This part links the roll joint of a painting robot to its wrist. Design it for 250 N m of bending and 137 N m of twist, both at the rear.

Datum: the rear joint face, on the roll axis.
- Rear: a hub 124 mm across, with an 80 mm bore 3 mm deep, eight M5 threads on a 113 mm circle (first at 22.5°) and a 4 mm pin at 0° on that circle.
- Front face 258 mm ahead: the wrist, with a 76 mm bore, six M5 threads on a 90 mm circle (first at 0°) and a 4 mm pin at 90°. A rubber disc lies in that bore, and this part must press on it from 2.5 mm inside.
- A coil of leads, 54 mm over all, turns and stretches inside.
- All screws go in from between the two faces; the rear ones are driven from the front.
- Solvent mist outside, slight air pressure inside. 300 a year.

Bending, twist and a coil inside all ask for a round tube, and its weight hangs on the joints behind it. I cast it in A356 with a sand core and turn both ends.

The wall is 6 mm, thicker toward the rear flange, and the outside tapers from 88 to 76 mm. Even with the whole 250 N m at the thin end, stress is 250,000 / 21,400 = 12 MPa, so casting sets the wall, not strength. The bore is never under 64 mm, which leaves 5 mm round the coil.

The flanges are 10 mm thick. The rear one is 124 mm across, the front one only 104 mm, so a long driver passes it to reach the screws on the 113 mm circle. Spigots 2.5 mm long centre both ends, and the front one squeezes the rubber disc. The flanges' backs are faced for the screw heads, and a loose 4 mm hole in each takes the clocking pin.

The part in FreeCAD (millimetres):

```python
"""Forearm. y runs forward along the roll axis; the rear joint face lies at y = 152, the front one at y = 410. Angles run from x toward z."""

import math
import FreeCAD as App
import Part
from FreeCAD import Vector

FOREARM = 660
LEAD_IN = 0.5
EDGE = 0.5  # cut edges that a hand meets are broken by this much; small pieces are tumbled
CLEAR = {3: 3.4, 4: 4.5, 5: 5.5, 6: 6.6, 8: 9, 10: 11, 12: 14}
PILOT_PLAY = 0.04  # a spigot is this much under its H7 bore
SLIP = 0.05  # a dowel's loose hole is this much over it
AXIS = Vector(0, 1, 0)


def sin(a):
    return math.sin(math.radians(a))


def cos(a):
    return math.cos(math.radians(a))


def ring(pcd, count, start=0, about=(0, 0)):
    """Points on a bolt circle."""
    return [(about[0] + pcd / 2 * cos(start + k * 360 / count), about[1] + pcd / 2 * sin(start + k * 360 / count)) for k in range(count)]


HUB_Y = (129, 152)
HUB_PILOT = 80
TUBE_ROOT, TUBE_END, TUBE_FLANGE_T, TUBE_WALL = 124, 104, 10, 6
ROOT_PCD, FORK_PCD = 113, 90  # a driver on the root's screws passes the front flange
TUBE_ROWS = [(162, 44), (185, 41.5), (230, 39.5), (400, 38)]  # y, outer radius
FORK_BACK, FORK_PILOT, TUBE_SPIGOT = -250, 76, 2.5
ROOT_SCREWS = ring(ROOT_PCD, 8, 22.5)
FORK_SCREWS = ring(FORK_PCD, 6)
CLOCK_PIN = 4
ROOT_PINS = ring(ROOT_PCD, 1)
FORK_PINS = ring(FORK_PCD, 1, 90)


def outline(points):
    """A closed face through points (u, v) or (u, v, corner radius)."""
    corners = [Vector(p[0], p[1], 0) for p in points]
    count = len(points)
    starts, ends, arcs = [], [], []
    for k, (u, v, *radius) in enumerate(points):
        p = corners[k]
        if radius:
            a = (corners[k - 1] - p).normalize()
            b = (corners[(k + 1) % count] - p).normalize()
            half = (math.pi - a.getAngle(b)) / 2
            reach = radius[0] * math.tan(half)
            middle = p + (a + b).normalize() * (radius[0] * (1 / math.cos(half) - 1))
            starts.append(p + a * reach)
            ends.append(p + b * reach)
            arcs.append(Part.Arc(starts[-1], middle, ends[-1]).toShape())
        else:
            starts.append(p)
            ends.append(p)
            arcs.append(None)
    edges = []
    for k in range(count):
        if arcs[k]:
            edges.append(arcs[k])
        edges.append(Part.LineSegment(ends[k], starts[(k + 1) % count]).toShape())
    return Part.Face(Part.Wire(edges))


def barrel(d, a, b, at):
    return [Part.makeCylinder(d / 2, abs(b - a), Vector(x, min(a, b), z), AXIS) for x, z in at]


def turned(profile):
    """A profile of (radius, place along the axis[, corner radius]) revolved about the y axis."""
    return outline(profile).revolve(Vector(0, 0, 0), AXIS, 360)


def seat(d, mouth, floor, at):
    """A bore with a lead-in at its mouth."""
    out = 1 if mouth > floor else -1
    bore = turned([(0, floor), (d / 2, floor), (d / 2, mouth - out * LEAD_IN), (d / 2 + LEAD_IN, mouth), (0, mouth)])
    return [bore.translated(Vector(x, 0, z)) for x, z in at]


TUBE_Y = (HUB_Y[1], FOREARM + FORK_BACK)
TUBE_RELIEF = 5


def tube_form():
    """The forearm as cast, lying in the parting."""
    back, front = TUBE_Y[0] - TUBE_SPIGOT - 2, TUBE_Y[1] + TUBE_SPIGOT + 2
    (y0, r0), *middle, (y1, r1) = TUBE_ROWS
    return turned([(0, back), (TUBE_ROOT / 2 + 2, back), (TUBE_ROOT / 2 + 2, y0 + 1.6), (r0 + 2.5, y0 + 4.6), (r0, y0 + 8), *[(r, y, 200) for y, r in middle],
                   (r1, y1 - 8), (r1 + 2, y1 - 4.6), (TUBE_END / 2 + 2, y1 - 1.6), (TUBE_END / 2 + 2, front), (0, front)])


def tube_room():
    back, front = TUBE_Y[0] - TUBE_SPIGOT - 3, TUBE_Y[1] + TUBE_SPIGOT + 3
    return turned([(0, back), (TUBE_ROWS[1][1] - TUBE_WALL, back), *[(r - TUBE_WALL, y) for y, r in TUBE_ROWS[1:]], (TUBE_ROWS[-1][1] - TUBE_WALL, front), (0, front)])


TUBE_ENDS = [(TUBE_Y[0], -1, TUBE_ROOT, HUB_PILOT, TUBE_ROWS[0][1] + 2.4), (TUBE_Y[1], 1, TUBE_END, FORK_PILOT, TUBE_ROWS[-1][1] + 1.9)]  # face, way out, flange, spigot, where the spot face ends

tube = tube_form().cut(tube_room())
for y, out, flange, pilot, inner in TUBE_ENDS:
    r, tip, back = (pilot - PILOT_PLAY) / 2, y + out * TUBE_SPIGOT, y - out * TUBE_FLANGE_T
    tube = tube.cut(turned([(0, tip), (r - LEAD_IN, tip), (r, tip - out * LEAD_IN), (r, y), (flange / 2 - EDGE, y), (flange / 2, y - out * EDGE), (flange / 2, back + out * EDGE), (flange / 2 - EDGE, back),
                            (inner, back), (inner, back - out * TUBE_RELIEF), (70, back - out * TUBE_RELIEF), (70, tip + out * 4), (0, tip + out * 4)]))

holes = barrel(CLEAR[5], TUBE_Y[0] + TUBE_FLANGE_T, TUBE_Y[0], ROOT_SCREWS)
holes += barrel(CLEAR[5], TUBE_Y[1] - TUBE_FLANGE_T, TUBE_Y[1], FORK_SCREWS)
for (y, out, *_), pins in zip(TUBE_ENDS, (ROOT_PINS, FORK_PINS)):
    holes += seat(CLOCK_PIN + SLIP, y, y - out * TUBE_FLANGE_T, pins)
tube = tube.cut(holes)

result = tube.removeSplitter()
Part.show(result)
```
